Five gas taps branch off one pipe in a grill. Each needs an outlet on the pipe that a fitter can undo and seal again. Distances are from the gasket's face, toward the pipe.

- The pipe is stainless, 22 mm across with a 3 mm wall. Its middle lies 23 mm away, and it has a 12.5 mm cross hole for each outlet.
- The tap's union nut is M12 × 1, 16 mm across flats. Tightened, it reaches 5.25 mm past the gasket's face.
- The flat gasket is 6 mm inside and 10.8 mm outside.
- The tap's own passage is 5 mm and must not be throttled.
- Propane at 50 mbar; no leak is allowed, also after the tap has been changed.
- It stands close behind hot burners.
- 750 a year, five in each grill.

Tightness decides the shape: one flat sealing face, and one weld all round the pipe's hole. The boss is turned from stainless 304, the metal that suits a weld to the stainless pipe.

It is 16 mm long. The rear part, 12.4 mm across, drops into the 12.5 mm hole and reaches at most 1 mm into the pipe's bore, so it stands steady for welding. The front has 6.5 mm of M12 × 1 thread, more than the 5.25 mm that the nut covers. A groove 2 mm wide and 10.4 mm across lets the thread run out, and leaves a 2.2 mm wall.

The chamfer at the front leaves a face 10.8 mm across, the gasket's own size. The 6 mm bore is wider than the tap's passage. The nut ends 6.75 mm before the pipe, clear of the weld.

The part in FreeCAD (millimetres):

```python
"""Tap boss. Is welded into the manifold all round."""

import FreeCAD as App
import Part
from FreeCAD import Vector

BOSS_HOLE = 12.5
UNION = 12
GASKET = (6, 10.8, 1.5)


def turn(*corners):
    """Revolves a half section about z. A corner is (diameter, z) or (diameter, z, chamfer)."""
    ring_ = [Vector(c[0] / 2, 0, c[1]) for c in corners]
    points = []
    for k, corner in enumerate(corners):
        here, sides = ring_[k], (ring_[k - 1], ring_[(k + 1) % len(ring_)])
        points += [here + (side - here).normalize() * corner[2] for side in sides] if len(corner) > 2 else [here]
    section = Part.Face(Part.makePolygon(points + points[:1]))
    return section.revolve(Vector(0, 0, 0), Vector(0, 0, 1), 360)


boss = turn((GASKET[0], 0), (UNION, 0, 0.6), (UNION, 6.5), (UNION - 1.6, 6.5), (UNION - 1.6, 8.5), (BOSS_HOLE - 0.1, 8.5), (BOSS_HOLE - 0.1, 16, 0.4), (GASKET[0], 16))

result = boss
Part.show(result)
```
